Shelf between a delivery robot's electronics and its goods compartment, 2,000 a year. Datum: body axis, X to the door, underside 0.

M5 posts: below (±80,±135), above (±50,±148), 320 N each. M4, on top: liner (±100,±45), camera (-182,±18), door track on R172 at -128°, -90°, -20°, 35°, with 5 mm locating pegs on R183 at -31°, -59°. M4, below: cover rails (±9,±186), servo driver (-30±28,45±70). The door's gearmotor hangs at R167.85, -45°: 24 mm spigot, M3 11 outward and 27 inward, ±12 across; its pinion meshes with a rack on the track. A 6 x 10 latch bolt, 6 along the 48° direction, rises at R188.1, 43.3°, M3 16 inward, ±5; back it when the door is forced. Covers with inner radius 201 at ±38° and 203 at ±150° need M4 threads 16 below. Cables: 44 mm at (-150,58); 12 mm on R182 at 70°, -160°; 24 mm at the rim, 192°.

The door's gear mesh depends on where motor and track sit relative to each other, so both are located by this one plate. The 24 mm spigot hole and the first peg's hole are reamed in one jig. The second peg gets a slot 7 long, which stops the track from turning but doesn't fight the pegs' spacing.

I take 4 mm mild steel, laser cut and zinc plated. The upper posts stand 33 mm off the lower ones; 320 N there bends the plate with 10.6 N m, about 40 MPa over 100 mm of width. Four millimetres also gives enough thread for the M4 and M3 screws.

The disc has a radius of 192. Four tabs, 16 wide, bend down outside it to meet the covers, and are tapped M4.

For the latch I cut a notch, open to the rim, with 0.5 of play round the bolt. When somebody forces the door, the bolt leans on the notch's steel edge and not only on its own housing.

The part in FreeCAD (millimetres):

```python
"""Shelf. Z counts from the ground here, so the underside, the brief's 0, lies at Z = 483."""

import FreeCAD as App
import Part
from FreeCAD import Vector
from math import cos, radians, sin, sqrt

SIDES = (1, -1)


def polar(r, angle):
    return r * cos(radians(angle)), r * sin(radians(angle))


def four(x, y, about=(0, 0)):
    return [(about[0] + i * x, about[1] + j * y) for i in SIDES for j in SIDES]


WALL = 3
FAR = 600  # length of cutters that run right through
DRUM_R = 204  # outer radius of the cover at ±38 degrees
BACK_R = 206
DOOR_Z = 498
DOOR_HALF = 49
CLEAR = {3: 3.4, 4: 4.5, 5: 5.5, 6: 6.6}  # ISO 273, medium
PASS_D, SMALL_PASS_D = 44, 12  # grommet holes
DRIVER_AT = (-30, 45)
DRIVER_HOLES = four(28, 70)
LOWER_UPRIGHTS, UPPER_UPRIGHTS = four(80, 135), four(50, 148)
CAMERA_FEET = [(182, 18), (182, -18)]
SHELF_R, SHELF_Z, SHELF_T = 192, 483, 4
SHELF_TOP = SHELF_Z + SHELF_T
TAB_W, TAB_Z = 16, 467
SHIELD_TABS, BACK_TABS = (-38, 38), (-150, 150)
TRUNK_PASS = (-150, 58)
BUTTON_PASS_ANGLE, BUTTON_PASS_D = 192, 24  # a notch in the shelf's rim for the back panel's wires
SWITCH_PASSES = (70, -160)  # degrees, on SWITCH_PASS_R
SWITCH_PASS_R = 182
RAIL_PITCH = 18
RAIL_FOOT_Y = 186
MODULE = 1
PINION_TEETH = 20
RING_TEETH = 356
MESH_PLAY = 0.15
RACK_R = MODULE * RING_TEETH / 2
PINION_R = RACK_R - MODULE * PINION_TEETH / 2 - MESH_PLAY
PINION_ANGLE = -45
GEARBOX_SPIGOT_D = 24
GEARMOTOR_HOLES = [(x, y) for x in (11, -27) for y in (12, -12)]
END_STOP_ANGLE = DOOR_HALF - 1  # where the lugs under the rack meet the ends of the track
END_LUG_L = 10
BOLT_W = 6
BOLT_L = 10
BOLT_PLAY = 0.5
BOLT_TRAVEL = 7
LATCH_HOLES = [(-16, s * 5) for s in SIDES]
ROLLER_R = 188
TRACK_EAR_R = 172
TRACK_EARS = (-128, -90, -20, 35)
TRACK_PEG_D, TRACK_PEGS = 5, [polar(183, PINION_ANGLE + s * 14) for s in SIDES]  # they locate the track beside the pinion
TRACK_SLOT_L = 7
BIN_FEET = four(100, 45)


def turn(angle):
    return App.Placement(Vector(0, 0, 0), App.Rotation(Vector(0, 0, 1), angle))


def pos(x, y, z):
    return App.Placement(Vector(x, y, z), App.Rotation())


def block(x0, x1, y0, y1, z0, z1):
    return Part.makeBox(x1 - x0, y1 - y0, z1 - z0, Vector(x0, y0, z0))


def rod(d, start, way, length):
    return Part.makeCylinder(d / 2, length, Vector(*start), Vector(*way))


def across(face, width):
    """A side view (x, z) extruded to both sides."""
    return face.translated(Vector(0, -width / 2, 0)).extrude(Vector(0, width, 0))


def slot_face(length, width, at=(0, 0), angle=0):
    r = width / 2
    h = length / 2 - r
    a, b, c, d = Vector(-h, -r, 0), Vector(h, -r, 0), Vector(h, r, 0), Vector(-h, r, 0)
    edges = [
        Part.LineSegment(a, b).toShape(),
        Part.Arc(b, Vector(h + r, 0, 0), c).toShape(),
        Part.LineSegment(c, d).toShape(),
        Part.Arc(d, Vector(-h - r, 0, 0), a).toShape(),
    ]
    face = Part.Face(Part.Wire(edges))
    face.rotate(Vector(0, 0, 0), Vector(0, 0, 1), angle)
    face.translate(Vector(at[0], at[1], 0))
    return face


def bent(x0, x1, z0, z1, t):
    """The section of a sheet bent from upright at x1 to level at z1; the inside radius is one thickness."""
    cx, cz = x1 - 2 * t, z1 - 2 * t  # centre of the bend
    k = sqrt(0.5)
    p = [Vector(x, 0, z) for x, z in (
        (x1, z0), (x1, cz), (cx, z1), (x0, z1),
        (x0, z1 - t), (cx, z1 - t), (x1 - t, cz), (x1 - t, z0))]
    edges = [
        Part.LineSegment(p[0], p[1]).toShape(),
        Part.Arc(p[1], Vector(cx + 2 * t * k, 0, cz + 2 * t * k), p[2]).toShape(),
        Part.LineSegment(p[2], p[3]).toShape(),
        Part.LineSegment(p[3], p[4]).toShape(),
        Part.LineSegment(p[4], p[5]).toShape(),
        Part.Arc(p[5], Vector(cx + t * k, 0, cz + t * k), p[6]).toShape(),
        Part.LineSegment(p[6], p[7]).toShape(),
        Part.LineSegment(p[7], p[0]).toShape(),
    ]
    return Part.Face(Part.Wire(edges))


def holes(points, d, z0=-FAR, z1=2 * FAR):
    """Upright round cutters."""
    return [rod(d, (x, y, z0), (0, 0, 1), z1 - z0) for x, y in points]


def moved(points, by):
    return [(x + by[0], y + by[1]) for x, y in points]


def placed(points, placement):
    return [tuple(placement.multVec(Vector(x, y, 0)))[:2] for x, y in points]


END_LUGS = [turn(s * END_STOP_ANGLE) * pos(ROLLER_R, -s * END_LUG_L / 2, DOOR_Z) for s in SIDES]
LATCH = END_LUGS[0] * pos(-BOLT_PLAY, -(END_LUG_L + BOLT_L) / 2 - BOLT_PLAY, SHELF_Z - DOOR_Z)
LATCH_SCREWS = placed(LATCH_HOLES, LATCH)


def bolt_way(play, outward=0):
    """The room that the latch's bolt slides in."""
    return block(-BOLT_W / 2 - play, BOLT_W / 2 + play + outward, -BOLT_L / 2 - play, BOLT_L / 2 + play, -2 * BOLT_TRAVEL, SHELF_T + WALL)


TRACK_HOLES = [polar(TRACK_EAR_R, a) for a in TRACK_EARS]
DRIVER_SCREWS, REAR_CAMERA_FEET = moved(DRIVER_HOLES, DRIVER_AT), [(-x, y) for x, y in CAMERA_FEET]
RAIL_FEET = [(i * RAIL_PITCH / 2, s * RAIL_FOOT_Y) for s in SIDES for i in SIDES]
GEARMOTOR = turn(PINION_ANGLE) * pos(PINION_R, 0, SHELF_Z)
GEARMOTOR_SCREWS = placed(GEARMOTOR_HOLES, GEARMOTOR)
SWITCH_GROMMETS = [polar(SWITCH_PASS_R, a) for a in SWITCH_PASSES]

shelf = Part.makeCylinder(SHELF_R, SHELF_T, Vector(0, 0, SHELF_Z))
tabs = []
for angles, cover in ((SHIELD_TABS, DRUM_R), (BACK_TABS, BACK_R)):
    face = sqrt((cover - WALL) ** 2 - (TAB_W / 2) ** 2)
    tab = across(bent(SHELF_R - 10, face, TAB_Z - 7, SHELF_TOP, SHELF_T), TAB_W)
    tab = tab.cut(rod(4, (0, 0, TAB_Z), (1, 0, 0), FAR))
    tabs += [tab.rotated(Vector(0, 0, 0), Vector(0, 0, 1), a) for a in angles]
shelf = shelf.multiFuse(tabs).removeSplitter()

cutters = []
for points, d in ((LOWER_UPRIGHTS + UPPER_UPRIGHTS, CLEAR[5]), (BIN_FEET + TRACK_HOLES + RAIL_FEET + DRIVER_SCREWS + REAR_CAMERA_FEET, 4),
                  ([polar(PINION_R, PINION_ANGLE)], GEARBOX_SPIGOT_D), (GEARMOTOR_SCREWS + LATCH_SCREWS, 3), (TRACK_PEGS[:1], TRACK_PEG_D),
                  ([TRUNK_PASS], PASS_D), (SWITCH_GROMMETS, SMALL_PASS_D), ([polar(SHELF_R, BUTTON_PASS_ANGLE)], BUTTON_PASS_D)):
    cutters += holes(points, d)
cutters.append(slot_face(TRACK_SLOT_L, TRACK_PEG_D, TRACK_PEGS[1], PINION_ANGLE + 90).extrude(Vector(0, 0, 2 * FAR)))
cutters.append(bolt_way(BOLT_PLAY, BOLT_W).transformed(LATCH.toMatrix()))  # this notch backs the bolt when a locked door is forced

result = shelf.cut(cutters).removeSplitter()
Part.show(result)
```
